This core carries the turning magnetic field of a 60 Hz, 175 kW generator.

- Speed 1,800 rpm, so four poles. Each passes 39 mWb.
- It turns inside a stator with a 350 mm bore and 280 mm length; the air gap is 2 mm.
- Shaft seat: 100.08 mm diameter, with a key 28 mm wide that stands 6 mm proud.
- Torque: 1,060 N m running, an estimated 9,000 N m for a moment in a short circuit.
- Each pole carries a coil of copper strip, wound in place. The coil is 35 mm thick, lies on 2 mm of insulation and reaches from 60 to 132 mm from the axis; over its inner 34 mm it tapers to 1 mm at the foot, to clear its neighbours. One long side weighs 3.7 kg.
- Sixteen copper damper rods of 8 mm run lengthwise, 164 mm from the axis: four a pole, 13° apart.
- 500 a year.

Four poles must carry their flux and hold heavy coils against the spin. I stamp the whole star as one sheet of 0.5 mm electrical steel, so no pole has to be bolted on. A stack of 280 takes some 560 sheets, or 280,000 a year, which suits a press.

- **Poles 110 wide:** 0.039 / (0.110 x 0.280) = 1.27 T.
- **Shoes 198 wide, 346 over the faces:** they cover the full thickness of the coils. About 50 stays open between neighbouring tips, where the strip goes in.
- **Strength:** coil side and shoe tip together pull about 23 kN, some 19 off the pole's flank. Taken by the 16.5 of steel below the outer damper hole, that is about 35 MPa.
- **Bore 100:** ground, then shrunk on with 0.08 of interference and keyed.
- **Keyway on a pole's axis:** between two poles only 28 of steel surrounds the bore.
- **Damper holes 8.2:** the rods slide in.

CAD program (build123d, mm):

```python
"""Rotor core."""

import math
from build123d import *

def sin(degrees):
    return math.sin(math.radians(degrees))


def cos(degrees):
    return math.cos(math.radians(degrees))


def spaced(middle, pitch, count):
    return [middle + (k - (count - 1) / 2) * pitch for k in range(count)]


STACK = (260, 540)
STACK_L = STACK[1] - STACK[0]
STATOR_BORE = 350
AIR_GAP = 2
POLE_W = 110
SHOE_W = 198
SHOE_UNDER = 134
DAMPER_D = 8
DAMPER_R = 164
DAMPER_ANGLES = spaced(0, 13, 4)
CORE_SEAT = 100
CORE_KEY = (28, 16, 220)
KEY_SUNK = 0.625
CUT = Mode.SUBTRACT


def circled(diameter, count, start=0):
    return [(diameter / 2 * cos(start + 360 * k / count), diameter / 2 * sin(start + 360 * k / count)) for k in range(count)]


def block(x, y, z, r=0, along=Axis.Z, mode=Mode.ADD):
    """A block between three pairs of planes (one number: that width, centred), rounded along one axis."""
    spans = [sorted(s) if isinstance(s, tuple) else (-s / 2, s / 2) for s in (x, y, z)]
    box = Solid.make_box(*[hi - lo for lo, hi in spans], Plane(tuple(lo for lo, _ in spans)))
    add(box.fillet(r, box.edges().filter_by(along)) if r else box, mode=mode)


DAMPERS = [spot for a in DAMPER_ANGLES for spot in circled(2 * DAMPER_R, 4, a)]


def keyway_top(seat, size):
    return seat / 2 + (1 - KEY_SUNK) * size[1] + 0.4


def keyway(seat, size, span):
    block((0, keyway_top(seat, size)), size[0], span, mode=CUT)


def pole_star(bore):
    """The four poles in one sheet, with the holes for the damper bars."""
    radius = STATOR_BORE / 2 - AIR_GAP
    with BuildSketch(mode=Mode.PRIVATE) as s:
        with PolarLocations(SHOE_UNDER, 4):
            Rectangle(SHOE_UNDER, POLE_W, align=(Align.MAX, Align.CENTER))
            Rectangle(radius, SHOE_W, align=(Align.MIN, Align.CENTER))
        Circle(radius, mode=Mode.INTERSECT)
        Circle(bore / 2, mode=CUT)
        with Locations(DAMPERS):
            Circle(DAMPER_D / 2 + 0.1, mode=CUT)
    return s.sketch


stock = 0

with BuildPart() as p:
    extrude(pole_star(CORE_SEAT - stock), amount=STACK_L / 2, both=True)
    keyway(CORE_SEAT, CORE_KEY, STACK_L)

result = p.part
```
